A lift motor drives a toothed belt that runs up from its pulley, and the belt's tension has to be set by moving the motor about 3 mm up or down. The motor hangs in an open notch, 64 mm wide, in an aluminium bulkhead. This part joins the two, on the bulkhead's front face.

From the motor's axis, the bulkhead has four M6 threads at 45 mm to either side, 18 mm up and down. The motor has a 60 mm square flange, 8 mm thick, with a 50 mm pilot and clearance holes for M5 on a 70 mm circle; its screws can only be put in from behind. The robot's deck lies 37 mm below the axis. The belt pulls up with about 200 N, in a plane 22 mm ahead of the bulkhead's face. One per robot, 1,000 a year.

A flat plate across the notch is enough, so I laser-cut it from S235 and zinc plate it. It measures 110 x 64 mm. Half its height is 32 mm, and with the motor 3 mm down it still clears the deck by 2 mm.

The four M6 screws pass through upright slots, 6.6 mm wide, which let plate and motor slide 3 mm either way. The motor's screws come from behind, so the plate itself is tapped M5. At 6 mm it gives them 1.2 diameters of thread, and that sets the thickness.

The belt's pull is light: 200 N × 22 mm is 4.4 Nm, spread over four screws. The centre hole is 50.4 mm, so a laser-cut edge goes over the pilot without boring. The exact centre doesn't matter, since the belt is tensioned by moving the whole plate.

CAD program (CadQuery, mm):

```python
"""Motor plate, drawn lying flat: on the robot Y points up and Z forward. The origin is on the motor's axis, in the bulkhead's front face."""

import cadquery as cq

CLEAR = {3: 3.4, 4: 4.5, 5: 5.5, 6: 6.6, 8: 9}  # ISO 273 medium
MOTOR_W = 60
MOTOR_PILOT = 50
MOTOR_PCD = 70
MOTOR_PLATE_T = 6
MOTOR_PLATE_SLOTS = (90, 36)
MOTOR_PLATE_BORE = MOTOR_PILOT + 0.4

plate = (
    cq.Workplane("XY")
    .box(MOTOR_PLATE_SLOTS[0] + 20, MOTOR_W + 4, MOTOR_PLATE_T, centered=(True, True, False))
    .edges("|Z")
    .fillet(4)
    .faces(">Z")
    .workplane(origin=(0, 0, 0))
    .hole(MOTOR_PLATE_BORE)
    .faces(">Z")
    .workplane(origin=(0, 0, 0))
    .rarray(*MOTOR_PLATE_SLOTS, 2, 2)  # the motor slides down to tension the belt
    .slot2D(6 + CLEAR[6], CLEAR[6], 90)
    .cutThruAll()
    .faces(">Z")
    .workplane(origin=(0, 0, 0))
    .polarArray(MOTOR_PCD / 2, 45, 360, 4)
    .hole(5)
)

result = plate
```
